This is the core of a pull-out leaf for an extending table, one per table, 500 a year. Finished, the leaf is 850 mm wide and 435 mm long. Edge strips take 12 mm of that all round, each with a tongue 5.8 mm thick and 6 mm long at mid-thickness. The space it stores in is 18 mm high plus a 1 mm felt.

Two runners 22 mm wide carry it underneath, centred 262 mm to each side of the middle. Measured from the leaf's outer end, each is glued on from 25 to 415 mm, and has 8 mm dowels at 135 and 345 mm that stand up 10 mm, and 4 mm screws at 95, 240 and 385 mm that reach up 13.5 mm. A hand draws the leaf out by its outer end with about 65 N; the frame's face is 49 mm in from that end. Drawn, the leaf takes 200 N near a corner. Summers are damp and winters dry.

A solid board this wide would swell and shrink by several millimetres, so the panel is plywood, bought at 18 mm with ash veneer on both faces. It is routed to 826 x 411 mm, which leaves 12 mm all round for the edge strips. A groove 6 mm wide and 6.5 mm deep runs round all four edges, giving the tongues 0.1 mm of glue room on each face.

The hand needs a hold that does not show. A finger groove 160 mm long, 20 mm wide and 8 mm deep is cut in the underside, centred 33 mm from the finished end. It lies wholly outside the frame's face and leaves 10 mm of panel above it.

All holes are drilled from below. The dowel bores are 11 mm deep and the 2.8 mm screw pilots 14 mm, so at least 4 mm remains under the show face. The panel is lacquered once its edge strips are on. Before that, a strip 20 mm wide is masked where each runner will lie, from 26 to 414 mm from the outer end, because the runners' glue does not hold on lacquer.

The model, in FreeCAD:

```python
"""Far leaf panel. The origin is in the middle of its underside; the leaf's finished outer end is at y = -LEAF_L / 2."""

import FreeCAD as App
import Part
from FreeCAD import Vector

LENGTH = 1230
WIDTH = 850
PANEL_T = 18
LEAF_L = 435
LEAF_Y = (LENGTH - LEAF_L) / 2
LIP_W = 12
LIP_GROOVE_W = 6
LIP_TONGUE_L = 6
LIP_GROOVE_DEPTH = LIP_TONGUE_L + 0.5
PULL_L, PULL_W, PULL_DEPTH, PULL_IN = 160, 20, 8, 33  # finger groove under each leaf's outer edge
RUNNER_W = 22
TIP_Y = 590
PLAY = 1  # on each side of a runner, in the notch of the frame that it slides through; it takes up the scatter in the spacing of the notches and of the dowels
NEAR_X = 238
NOTCH_W = RUNNER_W + 2 * PLAY
FAR_X = NEAR_X + NOTCH_W  # this leaf's runners pass outside those of the table's other leaf, which are at NEAR_X
DOWEL_D = 8
RUNNER_DOWELS, DOWEL_IN_LEAF = (110, 320), 10
LEAF_BORE = DOWEL_IN_LEAF + 1
PILOT_D = 2.8
RUNNER_SCREWS = (70, 215, 360)
LEAF_PILOT = 14
SIDES = (-1, 1)


def leaf_holes(runner_x, from_tip):
    return [(s * runner_x, LEAF_Y - TIP_Y + y) for s in SIDES for y in from_tip]


def centred_box(width, length, height, z=0):
    return Part.makeBox(width, length, height, Vector(-width / 2, -length / 2, z))


def grooved_panel(length, all_round=True):
    """Grooved for its lippings: all round, or at the table's sides only."""
    width = WIDTH - 2 * LIP_W
    groove_z = (PANEL_T - LIP_GROOVE_W) / 2
    groove = centred_box(width, length, LIP_GROOVE_W, groove_z)
    core = centred_box(
        width - 2 * LIP_GROOVE_DEPTH,
        length - 2 * LIP_GROOVE_DEPTH if all_round else length,
        LIP_GROOVE_W,
        groove_z,
    )
    return centred_box(width, length, PANEL_T).cut(groove.cut(core))


def slot(length, width, depth, y):
    r = width / 2
    x = length / 2 - r
    outline = [
        Part.LineSegment(Vector(-x, y - r, 0), Vector(x, y - r, 0)),
        Part.Arc(Vector(x, y - r, 0), Vector(x + r, y, 0), Vector(x, y + r, 0)),
        Part.LineSegment(Vector(x, y + r, 0), Vector(-x, y + r, 0)),
        Part.Arc(Vector(-x, y + r, 0), Vector(-x - r, y, 0), Vector(-x, y - r, 0)),
    ]
    wire = Part.Wire([edge.toShape() for edge in outline])
    return Part.Face(wire).extrude(Vector(0, 0, depth))


runner_x = FAR_X

cutters = [slot(PULL_L, PULL_W, PULL_DEPTH, PULL_IN - LEAF_L / 2)]
for x, y in leaf_holes(runner_x, RUNNER_SCREWS):
    cutters.append(Part.makeCylinder(PILOT_D / 2, LEAF_PILOT, Vector(x, y, 0)))
for x, y in leaf_holes(runner_x, RUNNER_DOWELS):
    cutters.append(Part.makeCylinder(DOWEL_D / 2, LEAF_BORE, Vector(x, y, 0)))

result = grooved_panel(LEAF_L - 2 * LIP_W).cut(cutters)
Part.show(result)
```
